A door closer's spindle turns a piston's rack and leaves the body at both ends, so that an arm fits either one. Heights are from the rack's middle. The rack has module 1.5, a 20 degree pressure angle and a pitch line 9.6 mm from the spindle's axis; it must move 28.3 mm per half turn. Needle bearings of 15 mm bore run directly on the spindle from 16.2 to 28.2 mm above and below, with 1 mm thrust rings on their inner sides. O-rings of 15 mm bore follow, to 30.8. The body ends 35.5 above and 34 below. An arm hub, 9 mm high with an 11.1 mm square socket, starts 40.5 above, or 35 below, and an M6 screw pulls it on. The spindle enters from above through a 26.5 mm bore. Torque reaches 60 N m in oil; 50,000 are needed yearly.

A travel of 28.3 mm per half turn means a 9 mm pitch radius, or 12 teeth. At 20 degrees so few teeth would be undercut, so the profile is shifted by 0.4 module. That also lifts the root to 15.45 mm, just over the 15 mm journals, and lets the hob pass clear of them. The gear is 30 mm wide, which leaves 0.2 mm to each thrust ring.

The needles run on the spindle itself, so it is 16MnCr5, turned, hobbed, case hardened and ground.

Both ends have an 11 mm square. Its flats run out in 30 degree ramps, which lead the seals on and give the arm's socket a seat to wedge against. The weakest section is the square round its M6 hole, at about 230 MPa in shear under 60 N m. The upper end stops at 49 mm, 0.5 below the hub's top, so the screw clamps the arm and not the spindle's end.

The model, in CadQuery:

```python
"""Pinion."""

from math import acos, cos, pi, radians, sin, tan
import cadquery as cq

MODULE, TEETH, SHIFT, BACKLASH, GEAR_W = 1.5, 12, 0.4, 0.1, 30
PITCH_R = MODULE * TEETH / 2
TIP_R, ROOT_R = PITCH_R + MODULE * (1 + SHIFT), PITCH_R - MODULE * (1.25 - SHIFT)
SPINDLE_D, SPINDLE_LOW, SPINDLE_TOP = 15, -43, 49
SQUARE, SQUARE_LOW, SQUARE_RAMP = 11, -35, 30  # the flats run out in ramps, which lead the seals on and seat the arm
SPINDLE_TAP = 11  # M6 in both ends
HUB_Z = 40.5
SOCKET = 11.1
SQUARE_TOP = HUB_Z + (SOCKET - SQUARE) / 2 / tan(radians(SQUARE_RAMP))  # the arm screw wedges the socket onto the ramps


def drilled(z, way, d, depth):
    """The room that a twist drill leaves, with its 118 degree point."""
    profile = [(0, -1), (d / 2, -1), (d / 2, depth), (0, depth + d / 2 / tan(radians(59)))]
    return (
        cq.Workplane("XZ")
        .polyline([(r, z + way * h) for r, h in profile])
        .close()
        .revolve(360, (0, 0, 0), (0, 1, 0))
    )


pressure = radians(20)
base = PITCH_R * cos(pressure)


def flank(r, side):
    a = acos(min(base / r, 1))
    half = (pi / 2 + 2 * SHIFT * tan(pressure) - BACKLASH / MODULE) / TEETH + tan(pressure) - pressure - tan(a) + a
    return r * cos(half), side * r * sin(half)


radii = [base + (TIP_R - base) * k / 4 for k in range(5)]

pinion = (
    cq.Workplane("XY", origin=(0, 0, SPINDLE_LOW))
    .circle(SPINDLE_D / 2)
    .extrude(SPINDLE_TOP - SPINDLE_LOW)
    .faces("<Z or >Z")
    .edges()
    .chamfer(0.5)
)

tooth = (
    cq.Workplane("XY")
    .moveTo(*flank(ROOT_R - 0.2, -1))
    .lineTo(*flank(base, -1))
    .spline([flank(r, -1) for r in radii[1:]], includeCurrent=True)
    .threePointArc((TIP_R, 0), flank(TIP_R, 1))
    .spline([flank(r, 1) for r in radii[-2::-1]], includeCurrent=True)
    .lineTo(*flank(ROOT_R - 0.2, 1))
    .close()
    .extrude(GEAR_W / 2, both=True)
)
gear = cq.Workplane("XY").circle(ROOT_R).extrude(GEAR_W / 2, both=True)
for k in range(TEETH):
    gear = gear.union(tooth.rotate((0, 0, 0), (0, 0, 1), 360 / TEETH * k))
pinion = pinion.union(gear)

for z, way in ((SQUARE_LOW, -1), (SQUARE_TOP, 1)):
    end, ramp = z + way * SPINDLE_D, z - way * (ROOT_R - SQUARE / 2) / tan(radians(SQUARE_RAMP))
    flat = (
        cq.Workplane("XZ")
        .polyline([(SQUARE / 2, end), (SQUARE / 2, z), (ROOT_R, ramp), (ROOT_R, end)])
        .close()
        .extrude(SPINDLE_D / 2, both=True)
    )
    for turn in (0, 90, 180, 270):
        pinion = pinion.cut(flat.rotate((0, 0, 0), (0, 0, 1), turn))

for z, way in ((SPINDLE_LOW, 1), (SPINDLE_TOP, -1)):
    pinion = pinion.cut(drilled(z, way, 6, SPINDLE_TAP)).cut(drilled(z, way, 5, SPINDLE_TAP + 3))

result = pinion
```
